Between the motor and the strain wave gear of a robot joint, grease must stay on the gear's side. This part closes the way and carries the shaft's seal. 400 a year.

- Datum: the gear's rear face, 80 mm in diameter. Its recess is 66 mm wide, and a thin diaphragm moves 1.9 mm inside the face.
- Behind lies the motor can's flange, at most 4 mm away, with a mouth of 61 mm bore, 3 mm deep. The windings reach to 6.5 mm behind the datum.
- Everything sits in an 80 mm housing bore.
- Twelve M3 screws on a 74 mm circle pass through gear, this part and can, and clamp them. The joint's torque, up to 143 N m, crosses these faces.
- The shaft is 25 mm in diameter and turns at 3,030 rpm. Its bought lip seal measures 25 × 32 × 4.

All the working faces are round and must share one axis, so the plate is turned from 6061 and then drilled.

A step of 60.94 mm enters the can's mouth by 2 mm and centres the plate, and with it the seal on the shaft. The 79.6 mm rim stays clear of the housing's bore, so that two fits do not fight.

The clamped rim is 3 mm thick. Further in, the plate is 6 mm thick, which gives room for a seal seat 32 mm wide and 4.5 deep over a 1.5 mm floor. The front stands 1 mm into the gear's recess, 0.9 short of the diaphragm. The back stays 1.5 mm off the windings.

Grease could also creep between the clamped faces. A groove 1.5 wide and 0.75 deep takes an O-ring of 67 × 1, just inside the screw holes. The cord is thin because only about half a millimetre of metal is left between groove and holes.

The model, in build123d:

```python
"""Medium seal plate. Its z runs along the shaft toward the gear, whose rear face, the datum, lies at z = 23.5."""

from dataclasses import dataclass
from math import cos, hypot, radians, sin
from build123d import *

RATIO, EFFICIENCY = 101, 0.7  # 200 and 202 teeth, flexspline held
DRAG = 0.05  # N m that a rotor loses in its seals and bearings
SLIP = 0.06
PILOT = 0.02
BEARING_PRESS = 0.012
LEAD_IN, EDGE = 0.5, 0.3
PITCH = {2: 0.4, 2.5: 0.45, 3: 0.5, 4: 0.7, 5: 0.8, 6: 1, 8: 1.25}
CLEAR = {2: 2.4, 2.5: 2.9, 3: 3.4, 4: 4.5, 5: 5.5, 6: 6.6}
SUNK_HEAD = 2.24  # ISO 10642, times the thread
SCREW_LEAN = 25
BAND_RECESS = 1.5
RUNNING_GAP = 0.5
SPIGOT_WALL = 6


@dataclass(frozen=True)
class Coupling:
    """What lies under a band"""
    r: float
    band: float
    screw: int
    screw_length: int
    screws: int

    rim = property(lambda c: c.r - BAND_RECESS)
    wall = property(lambda c: 1.5 * c.screw)
    socket = property(lambda c: c.rim - c.wall)
    spigot = property(lambda c: c.socket - SLIP / 2)
    mouth = property(lambda c: c.socket - SPIGOT_WALL)
    bore = property(lambda c: c.socket - c.wall - 1.5)
    dowel_r = property(lambda c: c.socket - SPIGOT_WALL / 2)
    depth = property(lambda c: c.band - 1.5)
    length = property(lambda c: c.band - 2)
    tapped = property(lambda c: c.screw_length + 5 * PITCH[c.screw])
    well = property(lambda c: round(SUNK_HEAD * c.screw + 0.05, 1))
    head_r = property(lambda c: c.rim - c.well / 2 * sin(radians(SCREW_LEAN)))
    head_z = property(lambda c: c.band / 2 - 0.8)


CROWN_WIDTH = 9
CREST_WIDTH = 2
RECESS_SLOPE = 3
FLANGE_PLATE = 5.5
CORD = 1
CORD_DEPTH = 0.75
CASE_GROOVE = 1.5
SEAL_PLATE = 3
CAN_FLANGE = 3
CAN_WALL = 4
RETAINER_THICK = 2
RETAINER_SINK = 0.2
HUB_HEIGHT = 16
STACK = 62  # motor can to cap panel
BRIDGE_LEG = 22
BRIDGE_FLOOR = 6
ENCODER_WIDTH = 4
ENCODER_GAP = 0.5
READER_THICK = 2.5
READING = READER_THICK + ENCODER_GAP
BRIDGE_BEHIND = BRIDGE_LEG + BRIDGE_FLOOR
TUBE_BEHIND = BRIDGE_BEHIND + READING + ENCODER_WIDTH + 0.5


@dataclass(frozen=True)
class Ring:
    """A ball bearing or a shaft seal"""
    bore: int
    od: int
    width: int

    journal = property(lambda b: b.bore + BEARING_PRESS)  # m5
    seat = property(lambda b: b.od + PILOT)  # H7
    wall = property(lambda b: 0.16 * (b.od - b.bore))
    track_r = property(lambda b: b.bore / 2 + b.wall)


REAR_SEAL = Ring(25, 32, 4)


@dataclass(frozen=True)
class Gear:
    """Hat-type strain wave set with its crossed roller bearing"""
    size: int
    od: float
    length: float
    width: float
    ring_pcd: float
    screws: int
    ring_screws: int
    case_screw: int
    ring_screw: int
    rated: float  # at 2000 rpm
    average: float  # the most that it bears without a rest
    peak: float  # at each start and stop
    momentary: float  # in an emergency stop
    grams: tuple  # flexspline, circular spline, wave generator, outer ring, inner ring
    spline_o_ring: tuple  # bore and cord, midway between the teeth and the screw holes

    pitch_r = property(lambda g: g.size * 1.27)
    bolt_r = property(lambda g: g.od / 2 - 3)
    ring_r = property(lambda g: g.od / 2 - 10)
    race_r = property(lambda g: g.ring_r + 1)
    rim_r = property(lambda g: g.od / 2 - 7)
    case_o_ring = property(lambda g: g.od - 13)


@dataclass(frozen=True)
class Motor:
    """Frameless motor of 18 slots and 20 poles"""
    od: int
    stack: int
    overhang: float
    gap_d: float
    bore: float
    rim: float
    torque: float
    amps: float
    grams: tuple  # wound stack, end turns, magnet rotor

    room_r = property(lambda m: m.od / 2 - m.rim + 0.7)


@dataclass(frozen=True)
class Brake:
    """Spring-applied disc brake. It holds 1.5 times the joint's weight load or more, and slips under the reducer's momentary torque"""
    r: float
    torque: float
    watts: int
    grams: float

    bolt_r = property(lambda b: b.r + 4)


@dataclass(frozen=True)
class Size:
    name: str
    coupling: Coupling
    belly: float  # largest radius
    out: float  # to the output's seam
    branch: float  # to the branch's seam
    flare: tuple  # length of the branch's blend, toward the output and toward the cap
    slant_z: float  # where the cap's cut crosses the axis
    cap: float  # to the face of the cap's panel
    cap_half: float  # half the width of the cap's end
    gear: Gear
    motor: Motor
    brake: Brake

    nose_z = property(lambda j: j.out - j.coupling.band - RUNNING_GAP)
    nose_r = property(lambda j: (j.gear.od + PILOT) / 2)  # centres flexspline and output bearing, bored in line with the can's seat
    gear_z = property(lambda j: j.out - j.coupling.depth - FLANGE_PLATE)
    race_z = property(lambda j: j.gear_z - j.gear.width - 1)
    flex_z = property(lambda j: j.gear_z - j.gear.length)
    seat_z = property(lambda j: j.flex_z - SEAL_PLATE - CAN_FLANGE)
    stack_z = property(lambda j: j.seat_z - 0.5 - j.motor.overhang - j.motor.stack)
    back_z = property(lambda j: STACK - j.cap)
    bearing_z = property(lambda j: j.back_z + RETAINER_SINK + RETAINER_THICK)
    can_r = property(lambda j: j.motor.od / 2 + CAN_WALL)
    lead_r = property(lambda j: j.brake.r + 3)
    cam_z = property(lambda j: j.gear_z - j.gear.width)
    tube_length = property(lambda j: j.gear_z + HUB_HEIGHT - j.back_z + TUBE_BEHIND)
    torque = property(lambda j: int(min(j.gear.average, (j.motor.torque - DRAG) * RATIO * EFFICIENCY)))
    panel_half = property(lambda j: j.cap_half - CROWN_WIDTH - CREST_WIDTH - RECESS_SLOPE)


MEDIUM = Size("Medium", Coupling(r=45, band=12, screw=4, screw_length=12, screws=14),
              belly=47, out=66, branch=58, flare=(7, 16), slant_z=-41, cap=80, cap_half=42.5,
              gear=Gear(17, od=80, length=26.5, width=6.5, ring_pcd=54, screws=12, ring_screws=16, case_screw=35, ring_screw=16,
                        rated=31, average=51, peak=70, momentary=143, grams=(53, 64, 42, 235, 187), spline_o_ring=(46, CORD)),
              motor=Motor(60, 14, overhang=4.5, gap_d=43, bore=33, rim=1.8, torque=0.7, amps=6.4, grams=(124, 47, 62)), brake=Brake(23.5, torque=0.6, watts=6, grams=135))


def polar(r, angle, z=0):
    return (r * cos(radians(angle)), r * sin(radians(angle)), z)


def circle_of(r, count, z=0, start=0):
    return [Pos(polar(r, start + 360 * k / count, z)) for k in range(count)]


def chamfered(corners):
    """The points of an outline whose corners are (r, z) or (r, z, chamfer)."""
    points = []
    for k, (r, z, *size) in enumerate(corners):
        if not size:
            points.append((r, z))
            continue
        for other in (corners[k - 1], corners[(k + 1) % len(corners)]):
            share = size[0] / hypot(other[0] - r, other[1] - z)
            points.append((r + (other[0] - r) * share, z + (other[1] - z) * share))
    return points


def section(corners, plane=Plane.XZ):
    """Half the section of a turned shape."""
    with BuildSketch(plane) as sketch:
        with BuildLine():
            Polyline(chamfered(corners), close=True)
        make_face()
    return sketch.sketch


def ring(bore_r, outer_r, z0, z1, edge=None):
    corners = [(bore_r, z0), (outer_r, z0), (outer_r, z1), (bore_r, z1)]
    return [(r, z, edge) if edge and r else (r, z) for r, z in corners]


def cord_groove(z, width, bore, cord=CORD):
    """For an O-ring of that bore, in a face that looks toward the output."""
    width, depth = width * cord / CORD, CORD_DEPTH * cord / CORD
    return section(ring((bore + cord - width) / 2, (bore + cord + width) / 2, z - depth, z))


def seal_plate_profile(j):
    front, back, flange = j.flex_z + 1, j.flex_z - SEAL_PLATE - 2, j.gear.od / 2 - 0.2
    in_can, in_gear, bore, floor = j.motor.od / 2 + 0.5 - SLIP / 2, j.gear.rim_r - 0.5, REAR_SEAL.bore / 2 + 1, front - REAR_SEAL.width - 0.5
    return [(bore, back), (in_can, back, LEAD_IN), (in_can, back + 2), (flange, back + 2, EDGE), (flange, j.flex_z, EDGE),
            (in_gear, j.flex_z), (in_gear, front, EDGE), (REAR_SEAL.od / 2, front, LEAD_IN), (REAR_SEAL.od / 2, floor), (bore, floor)]


j = MEDIUM

with BuildPart() as part:
    revolve(section(seal_plate_profile(j)), Axis.Z)
    revolve(cord_groove(j.flex_z, CASE_GROOVE, j.gear.case_o_ring), Axis.Z, mode=Mode.SUBTRACT)
    with Locations(*circle_of(j.gear.bolt_r, j.gear.screws, j.flex_z)):
        Hole(CLEAR[3] / 2)

result = part.part
```
